Please design the front cap of a small stepper motor. It mounts the motor and centres the front bearing on the stator. Depths run back from the mounting face; radii are from the shaft axis.

- Host: 16 mm locating hole, chamfered 0.8 mm, 1.5 mm engagement; two M3 screws 43.85 mm apart, entering from the front. Pocket 40 mm across, 55 mm along the screw line.
- Stator: 34.8 mm js5, front face at depth 4.
- Bearing: 10 x 4 mm, depth -0.5 to 3.5, inner ring 6.1 mm; 24 N radially.
- Rotor: 18 mm, from depth 3.95.
- Winding parts: radius 9.4 to 16.3, forward to depth 2.1.
- Two M2 countersunk screws, heads 3.5 mm, 27 mm apart on the M3 line, 250 N each, heads below the face.
- Square to that line, a 2.4 mm fork at radius 15.2, depth 2.1 to 3.4, sets the angle.

Case about 70 °C. Tools open straight. 50,000 a year.

The cap needs thin walls, ears and a few accurate faces, 50,000 times a year. That suits die-cast A380, with the boss, stator seat and bearing pocket turned afterwards.

The seat is 34.77 mm, a 0.03 mm press on the stator. The pocket is 10.005 mm, a close slip fit. Its lip has a 7 mm hole, which holds the outer ring and clears the inner one by 0.45 mm a side.

A 1.5 mm floor leaves 0.6 mm in front of the winding parts. Pads thicken it to 1.9 mm under the countersinks, which sink the heads 0.1 mm.

The ears are 2 mm thick and tapped M3. Behind them the outer wall is drafted the other way, so the tool needs no slide; the skirt there is about 0.5 mm thick.

A key, 2 mm wide at its tip, reaches depth 3.2. It enters the fork with 1.1 mm to go, before the 1 mm skirt meets the stator.

The model, in CadQuery:

```python
"""Front cap."""

from math import acos, cos, degrees, radians, sin, tan
import cadquery as cq

BODY_D = 36
OVERRUN = 20  # how far a cut runs out past the metal
STACK_D = 34.8
STACK_FRONT = 4
BEARING_D = 10
BEARING_W = 4
BEARING_GAP = 0.5  # from the bearing's rear face to the stator's front face
FRONT_BEARING = STACK_FRONT - BEARING_GAP - BEARING_W
OUTER_DRAFT = 1.5
INNER_DRAFT, CAST_R = 5, 0.8
ROOM_D, HUB_D = 33.1, 12.4  # at the stack's shoulder and at the hub's top
SEAT_D = STACK_D - 0.03
POCKET_D = BEARING_D + 0.005  # a close slip fit, within H7
LEAD_IN, SEAT_LEAD_IN = 0.3, 0.1
LIP_HOLE = 7
TIE_PITCH = 27
TIE_PLACES = [(side * TIE_PITCH / 2, 0) for side in (-1, 1)]
FRONT_LENGTH = 5
FRONT_FLOOR, FRONT_HUB = 1.5, 3.5
BOSS_D, BOSS_HEIGHT, BOSS_CHAMFER, LIP_CHAMFER = 16, 1.5, 0.3, 0.15
STEP_D, STEP_HEIGHT, STEP_R = 16.8, 0.25, 0.2
MOUNT_PITCH = 43.85
MOUNT_D = 3
MOUNT_PLACES = [(side * MOUNT_PITCH / 2, 0) for side in (-1, 1)]
EAR_SPAN, EAR_R, EAR_T, EAR_FLANK, EAR_ROOT_R = 50, 3.5, 2, 25, 2
RELIEF_D, RELIEF_HALF, RELIEF_FLARE, RELIEF_R = 35.9, 6.3, 7, 0.8  # behind the ears the wall is drafted the other way
TIE_SINK_D = 4.1
TIE_HOLE = 2.4
PAD_D, PAD_TOP, PAD_DRAFT = 4.4, 1.9, 15
KEY_WIDTH, KEY_START, KEY_TOP = 2, 15.2, 3.2  # clocks the cap in the front insulator's fork before the skirt grips
LUG_EDGE_R = 0.3


def polar(r, angle):
    return r * cos(radians(angle)), r * sin(radians(angle))


def slope(angle):
    return tan(radians(angle))


def rounded(corners):
    """A sketch from corners (x, y) or (x, y, radius)."""
    sketch = cq.Sketch().polygon([c[:2] for c in corners + corners[:1]])
    for x, y, radius in (c for c in corners if len(c) == 3):
        sketch = sketch.vertices(cq.selectors.NearestToPointSelector((x, y, 0))).fillet(radius).reset()
    return sketch


def section(corners):
    """Half of an axial section, from corners (r, z) or (r, z, radius)."""
    return cq.Workplane("XZ").placeSketch(rounded(corners))


def room_section(floor, hub, shoulder):
    """The cast room for the coil ends, between bearing hub and wall."""
    lean, top = slope(INNER_DRAFT), shoulder + FRONT_LENGTH
    return section([(0, hub), (HUB_D / 2, hub), (HUB_D / 2 + (hub - floor) * lean, floor, CAST_R),
                    (ROOM_D / 2 - (shoulder - floor) * lean, floor, CAST_R), (ROOM_D / 2 + (top - shoulder) * lean, top), (0, top)])


def pocket_section(lip, hub):
    """Shaft hole and bearing pocket."""
    return section([(0, -OVERRUN), (LIP_HOLE / 2, -OVERRUN), (LIP_HOLE / 2, lip), (POCKET_D / 2, lip),
                    (POCKET_D / 2, hub - LEAD_IN), (POCKET_D / 2 + LEAD_IN, hub), (0, hub)])


def seat_section(shoulder, rim):
    """The seat that centres a cap on the stack."""
    return section([(HUB_D, shoulder), (SEAT_D / 2, shoulder), (SEAT_D / 2, rim - LEAD_IN), (SEAT_D / 2 + SEAT_LEAD_IN, rim), (HUB_D, rim)])


def lug(d, floor, top, lean):
    """A boss on a cap's floor for the tie screw at +x, run into the wall; d is at its top."""
    foot = d + 2 * (top - floor) * slope(lean)
    x, end = TIE_PITCH / 2, STACK_D / 2 - LEAD_IN
    return (
        cq.Workplane("XY", origin=(0, 0, floor))
        .moveTo(x, foot / 2)
        .threePointArc((x - foot / 2, 0), (x, -foot / 2))
        .lineTo(end, -foot / 2)
        .lineTo(end, foot / 2)
        .close()
        .extrude(top - floor, taper=lean)
        .faces(">Z")
        .edges()
        .fillet(LUG_EDGE_R)
    )


def flange_outline():
    tip = EAR_SPAN / 2 - EAR_R
    x, y = polar(EAR_R, 90 - EAR_FLANK)
    # the root arc's centre, then its ends on the body and on the ear's flank
    reach = tip * sin(radians(EAR_FLANK)) + EAR_R + EAR_ROOT_R
    root = 90 - EAR_FLANK - degrees(acos(reach / (BODY_D / 2 + EAR_ROOT_R)))
    root_x, root_y = polar(BODY_D / 2 + EAR_ROOT_R, root)
    body_x, body_y = polar(BODY_D / 2, root)
    dx, dy = polar(EAR_ROOT_R, 90 - EAR_FLANK)
    flank_x, flank_y = root_x - dx, root_y - dy
    return (
        cq.Workplane("XY")
        .moveTo(tip + x, -y)
        .threePointArc((EAR_SPAN / 2, 0), (tip + x, y))
        .lineTo(flank_x, flank_y)
        .tangentArcPoint((body_x, body_y), relative=False)
        .threePointArc((0, BODY_D / 2), (-body_x, body_y))
        .tangentArcPoint((-flank_x, flank_y), relative=False)
        .lineTo(-tip - x, y)
        .threePointArc((-EAR_SPAN / 2, 0), (-tip - x, -y))
        .lineTo(-flank_x, -flank_y)
        .tangentArcPoint((-body_x, -body_y), relative=False)
        .threePointArc((0, -BODY_D / 2), (body_x, -body_y))
        .tangentArcPoint((flank_x, -flank_y), relative=False)
        .close()
    )


def ear_relief():
    """The room behind the ears, outside the wall."""
    wide = RELIEF_HALF + OVERRUN * slope(RELIEF_FLARE)
    window = rounded([(-RELIEF_HALF, EAR_T, RELIEF_R), (RELIEF_HALF, EAR_T, RELIEF_R), (wide, EAR_T + OVERRUN), (-wide, EAR_T + OVERRUN)])
    wall = (
        cq.Workplane("YZ")
        .polyline([(0, EAR_T), (RELIEF_D / 2, EAR_T), (RELIEF_D / 2 - OVERRUN * slope(OUTER_DRAFT), EAR_T + OVERRUN), (0, EAR_T + OVERRUN)])
        .close()
        .revolve(360, (0, 0, 0), (0, 1, 0))
    )
    return cq.Workplane("YZ").placeSketch(window).extrude(EAR_SPAN, both=True).cut(wall)


def front_cup():
    """The eared cup as cast."""
    cup = flange_outline().extrude(FRONT_LENGTH, taper=-OUTER_DRAFT)
    cup = cup.cut(ear_relief())
    cup = cup.cut(room_section(FRONT_FLOOR, FRONT_HUB, STACK_FRONT).revolve(360, (0, 0, 0), (0, 1, 0)))
    pad = lug(PAD_D, FRONT_FLOOR, PAD_TOP, PAD_DRAFT)  # pads under the countersinks
    cup = cup.union(pad).union(pad.rotate((0, 0, 0), (0, 0, 1), 180))
    lean = (KEY_TOP - FRONT_FLOOR) * slope(INNER_DRAFT)
    length = STACK_D / 2 - KEY_START
    key = (
        cq.Workplane("XY", origin=(0, 0, FRONT_FLOOR))
        .center(0, KEY_START - lean + length / 2)
        .rect(KEY_WIDTH + 2 * lean, length)
        .extrude(KEY_TOP - FRONT_FLOOR, taper=INNER_DRAFT)
    )
    return cup.union(key)


boss = section([(0, 0), (STEP_D / 2, 0), (STEP_D / 2, -STEP_HEIGHT), (BOSS_D / 2, -STEP_HEIGHT, STEP_R), (BOSS_D / 2, BOSS_CHAMFER - BOSS_HEIGHT),
                (BOSS_D / 2 - BOSS_CHAMFER, -BOSS_HEIGHT), (0, -BOSS_HEIGHT)]).revolve(360, (0, 0, 0), (0, 1, 0))
cap = front_cup().union(boss)
cap = cap.edges(cq.selectors.NearestToPointSelector((0, 0, 0))).fillet(STEP_R)  # where the step meets the face
cap = cap.cut(pocket_section(FRONT_BEARING, FRONT_HUB).revolve(360, (0, 0, 0), (0, 1, 0)))
cap = cap.faces("<Z").edges(cq.selectors.RadiusNthSelector(0)).chamfer(LIP_CHAMFER)
cap = cap.cut(seat_section(STACK_FRONT, FRONT_LENGTH).revolve(360, (0, 0, 0), (0, 1, 0)))
cap = (
    cap.copyWorkplane(cq.Workplane(cq.Plane((0, 0, 0), (1, 0, 0), (0, 0, -1))))
    .pushPoints(TIE_PLACES)
    .cskHole(TIE_HOLE, TIE_SINK_D, 90)
    .pushPoints(MOUNT_PLACES)
    .hole(MOUNT_D)
)

result = cap
```
